Part: the cup that catches liquid samples from a pipetting robot and lets them drain to an analyser. It should hold at least 35 mL.

It stands on a fixed stem, whose shoulder is the datum (z = 0). The shoulder is 28 mm across. A spigot rises from it, 19.9 mm across and 5.8 mm high, with an O-ring at 2.5 mm height that stands out to 20.5 mm when free. The drain is a 6.8 mm bore on the axis. The cup is pushed on and pulled off by hand for cleaning.

One pipette comes down on the axis, the other only to 13 mm in front of it. A shelf edge stands 28 mm from the axis. On the opposite side the sheet cover of a culture station stands 23 mm from the axis and reaches up to z = 4. The robot's head passes over at z = 66. Contents: culture medium at room temperature, rinsed with alcohol. We need 100 a year.

The off-centre pipette sets the width. With its axis 13 mm out, a 37 mm bore leaves 5.5 mm to the wall. The outside is 40 mm, 8 mm clear of the shelf and 3 mm clear of the station's cover, with a 1.5 mm wall.

The cup is 49 mm high, so the head clears it by 17 mm. Above a 10 mm floor it is 39 mm deep and holds π/4 x 37² x 39 = 42 mL to the brim.

The thick floor makes room for the socket, 20 mm wide and 6 mm deep, and still leaves 4 mm above it. The socket is slightly deeper than the spigot is high, so the cup sits on the shoulder. A small lead-in at its mouth eases it over the O-ring. The 6.8 mm drain matches the stem's bore.

Acetal withstands medium and alcohol and slides well over rubber. Every feature is round, so the cup is turned from rod. Its inner floor is flat and keeps a film of liquid, which must be rinsed out between samples.

The part in FreeCAD (millimetres):

```python
"""Sample cup."""

import math
import FreeCAD as App
import Part
from FreeCAD import Vector

Z = Vector(0, 0, 1)
NZ = Vector(0, 0, -1)

CUP_D = 40
CUP_Z = 197
CUP_TOP = 246
CUP_SPIGOT = (20, 6)
CUP_WALL = 1.5
CUP_FLOOR = 10
STEM_BORE = 6.8


def turned(profile):
    """Revolves corners (r, z) about the z axis."""
    points = [Vector(r, 0, z) for r, z in profile]
    section = Part.Face(Part.makePolygon(points + points[:1]))
    return section.revolve(Vector(0, 0, 0), Z, 360)


def bore(points, way, d, depth):
    return [Part.makeCylinder(d / 2, depth, Vector(*p), way) for p in points]


def cone_depth(across, angle):
    return across / math.tan(math.radians(angle / 2))


def cones(points, way, d0, d1, angle=90):
    """Countersinks, from d0 at the points to d1."""
    depth = cone_depth((d0 - d1) / 2, angle)
    return [Part.makeCone(d0 / 2, d1 / 2, depth, Vector(*p), way) for p in points]


def seat(points, way, d, depth):
    """A bore for a bearing, pin or pilot, with its lead-in."""
    return bore(points, way, d, depth) + cones(points, way, d + 0.6, d)


CUP_H = CUP_TOP - CUP_Z
CUP_PROFILE = [(CUP_D / 2 - 0.5, 0), (CUP_D / 2, 0.5), (CUP_D / 2, CUP_H - 0.5), (CUP_D / 2 - 0.5, CUP_H)]

p = turned([(0, 0), *CUP_PROFILE, (0, CUP_H)])
cuts = bore([(0, 0, CUP_H)], NZ, CUP_D - 2 * CUP_WALL, CUP_H - CUP_FLOOR)
cuts += seat([(0, 0, 0)], Z, *CUP_SPIGOT)
cuts += bore([(0, 0, 0)], Z, STEM_BORE, CUP_H)
for tool in cuts:
    p = p.cut(tool)

result = p.removeSplitter()
Part.show(result)
```
